- Holds two battery blocks, 61 kg together, down in a cart's tray.
- Datum: midway between the blocks, on their lids. Each lid is 172 mm wide, centred 88 mm to each side.
- Two M8 rods stand at ±190 mm and end 25 mm above the lids. Washers and lock nuts go on top.
- Live posts stand beside it: their fuse holders begin 26 mm from the line through the rods. The pack can deliver about 2.5 kA into a short.
- Each block is 330 mm long. The line through the rods crosses it 70 mm from the end where its posts stand.
- In a bump the blocks lift with 600 N in all.
- It is taken off and passed out under cables whenever the batteries are changed.
- 40 a year.

A steel strap would do the holding, but during a battery change it could fall across two live posts. I use glass-epoxy laminate with at least 20 GPa, which insulates. Phenolic laminate does too, but is only about a third as stiff.

The bar is 40 mm wide, so its edge stays 6 mm from the fuse holders. It is 25 mm thick, so rods that end 25 mm above the lids would leave no thread for the nuts. I ask the rods' designer to make them 13 mm longer, to end 38 mm above the lids; that leaves 13 mm for washer and nut. Each block lifts with 300 N at its middle, 165 mm from the end with the posts, but the bar holds it 70 mm from that end. So the block tips about that end, and pushes the bar up with 300 N x 165 / 70 = 707 N. Midway across the lid, the bending is 707 N x 102 mm = 72 N m. On 40 x 25 mm that is 17 MPa, and this laminate breaks at 300 MPa or more.

Stiffness sets the thickness. A 12 mm bar of phenolic laminate would not hold the blocks down: with a = 102 mm, L = 380 mm and E = 7 GPa, it would give F a² (3L - 4a) / 6EI = 22 mm over each block, and the blocks' far ends would rise almost five times as much. At 25 mm and 20 GPa the bar gives 0.9 mm, and the far ends rise 4 mm, so they stay inside the 6 mm high frame on the tray.

Its length is 410 mm, 15 past each rod. The two 9 mm holes let it lift off without binding if both ends rise together. To clear the rods, its top rises to 63 mm above the lids; where the cables that stay on cross the bar, they run more than 80 mm above the lids.

It is sawn from strip and drilled, with carbide tools and the dust drawn off, because of the glass. Moulding would need a tool that forty simple bars a year cannot repay.

CAD program (FreeCAD, mm):

```python
"""Battery clamp. Of glass-epoxy laminate, at least 20 GPa: it insulates, since it lies beside the posts.

The origin is midway between the rods and at half the bar's thickness, 12.5 mm above the lids.
"""

import FreeCAD as App
import Part
from FreeCAD import Vector

CLEAR = {5: 5.5, 6: 6.6, 8: 9, 10: 11, 12: 13.5, 16: 17.5}
TIE_ROD_X = 190
CLAMP = (40, 25)  # needs rods that end 38 above the lids
CLAMP_L = 2 * TIE_ROD_X + 30


def holes(d, *points):
    """Round holes through the clamp's thickness."""
    return [Part.makeCylinder(d / 2, CLAMP[1] + 2, Vector(x, y, -CLAMP[1] / 2 - 1)) for x, y in points]


bar = Part.makeBox(CLAMP_L, CLAMP[0], CLAMP[1], Vector(-CLAMP_L / 2, -CLAMP[0] / 2, -CLAMP[1] / 2))

result = bar.cut(holes(CLEAR[8], (-TIE_ROD_X, 0), (TIE_ROD_X, 0)))
Part.show(result)
```
